Rain gets in round the scanner of our robot, and the electronics below must stay dry. Design their cover, which also carries users' instruments. Five a year.

Measure back from the bulkhead's rear face, out from the centre line, and up from the side plates' top edges. Those edges are level for 236 mm. They run from 192 to 200 mm out, with M4 threads at 196 out, 36 and 206 back. The bulkhead rises at least 13 mm above them. It carries a foam strip 4 mm thick, to be squeezed to about 2.8. Behind the bay lies an open well with motors, where no water may run.

Instruments of 5 kg stand on four M4 threads at 100 x 100 mm, centred 161 back. M4 screws close these threads when no instruments are fitted. Six leads, up to 5 mm thick, come down 30 back, between 40 mm left and right. A rubber seal will be glued over their opening.

Water must leave at the sides only, so the lid is a shallow channel: 3 mm 5052-H32 with its front and rear edges bent up, 14 mm high. The front edge stands 2.8 mm from the bulkhead and squeezes the foam. The rear edge, 231 mm back, keeps water out of the motor well. The sheet and both its bends run out to 201 mm each side, 1 mm beyond the side plates, so drips fall outside the hull. Bends that fit between the side plates end 191.5 mm out, 0.5 mm short of them, and on a slope the water that runs along a bent edge then drips inside. The upright edges slope from 14 mm high at 191.5 mm out to 6 mm high at 201 mm, to clear the robot's shell.

The instruments' 50 N bends the sheet over a 392 mm span between the screws. Counting only the flat 216 mm, less 12 mm for the leads' slot, and not the bent edges, the moment is 25 N x 146 mm = 3.7 N m. That gives 12 MPa and under 2 mm of sag.

Clinch nuts give the four M4 threads full strength in thin sheet. The leads pass through a slot of 96 x 12 mm, with flat sheet all round it for the glued seal. Four 4.5 mm holes take the lid's screws.

CAD program (FreeCAD, mm):

```python
"""Bay lid. X runs to the robot's left and Y to its rear; the bulkhead's rear face is at y = 154, and the side plates' top edges are at z = 188."""

import FreeCAD as App
import Part
from FreeCAD import Vector

SIDES = (1, -1)  # left, right
CLEAR = {3: 3.4, 4: 4.5, 5: 5.5, 6: 6.6, 8: 9}  # clearance holes


def corners(x, y):
    return [(i * x, j * y) for i in SIDES for j in SIDES]


INNER_X, PLATE_T = 192, 8
OUTER_X = INNER_X + PLATE_T
LID_Z = 188
BULKHEAD_Y, BULKHEAD_T = 151, 3
FLOOR_HALF = INNER_X - 0.5
CLINCH = {4: (5.4, 7.9), 5: (6.4, 8.7)}
GASKET_T = 4
GASKET_SQUEEZE = 1.2
LID_T, LID_HALF, LID_DAM, LID_Y = 3, OUTER_X + 1, 14, (BULKHEAD_Y + BULKHEAD_T + GASKET_T - GASKET_SQUEEZE, 385)  # rain runs off its sides, outside the hull
LID_SCREWS = (190, 360)
PAYLOAD_Y, PAYLOAD_HOLES = 315, corners(50, 50)  # VESA 100, M4
LID_ENTRY_Y = 184
LID_ENTRY = (96, 12)


def rounded_block(inset, radius):
    """Block as long as the lid, inset from its outside, with its two lower long edges rounded."""
    y, z = LID_Y[0] + inset, LID_Z + inset
    block = Part.makeBox(2 * LID_HALF, LID_Y[1] - LID_Y[0] - 2 * inset, LID_DAM, Vector(-LID_HALF, y, z))
    edges = [e for e in block.Edges if abs(e.CenterOfMass.x) < 0.001 and abs(e.CenterOfMass.z - z) < 0.001]
    return block.makeFillet(radius, edges)


def slot(length, width, height, centre):
    """Slot along X, with its overall length, upwards from its centre."""
    x, r = (length - width) / 2, width / 2
    wire = Part.Wire([
        Part.LineSegment(Vector(-x, -r, 0), Vector(x, -r, 0)).toShape(),
        Part.Arc(Vector(x, -r, 0), Vector(x + r, 0, 0), Vector(x, r, 0)).toShape(),
        Part.LineSegment(Vector(x, r, 0), Vector(-x, r, 0)).toShape(),
        Part.Arc(Vector(-x, r, 0), Vector(-x - r, 0, 0), Vector(-x, -r, 0)).toShape(),
    ])
    return Part.Face(wire).extrude(Vector(0, 0, height)).translated(centre)


LID_HOLES = [(k * (INNER_X + PLATE_T / 2), y) for k in SIDES for y in LID_SCREWS]
PAYLOAD_NUTS = [(x, PAYLOAD_Y + y) for x, y in PAYLOAD_HOLES]
LID_CORNER = [(FLOOR_HALF, LID_Z + LID_DAM), (LID_HALF, LID_Z + 2 * LID_T), (LID_HALF, LID_Z + LID_DAM)]  # cut off each end of the upright edges, down to the bend

# sheet bent to an inside radius of one thickness
lid = rounded_block(0, 2 * LID_T).cut(rounded_block(LID_T, LID_T))

for k in SIDES:  # the upright edges clear the robot's shell
    points = [Vector(k * x, 0, z) for x, z in LID_CORNER]
    corner = Part.Face(Part.makePolygon(points + points[:1]))
    lid = lid.cut(corner.extrude(Vector(0, 2 * LID_Y[1], 0)))

lid = lid.cut(slot(*LID_ENTRY, LID_T, Vector(0, LID_ENTRY_Y, LID_Z)))

for places, diameter in ((LID_HOLES, CLEAR[4]), (PAYLOAD_NUTS, CLINCH[4][0])):
    for x, y in places:
        lid = lid.cut(Part.makeCylinder(diameter / 2, LID_T, Vector(x, y, LID_Z)))

result = lid.removeSplitter()
Part.show(result)
```
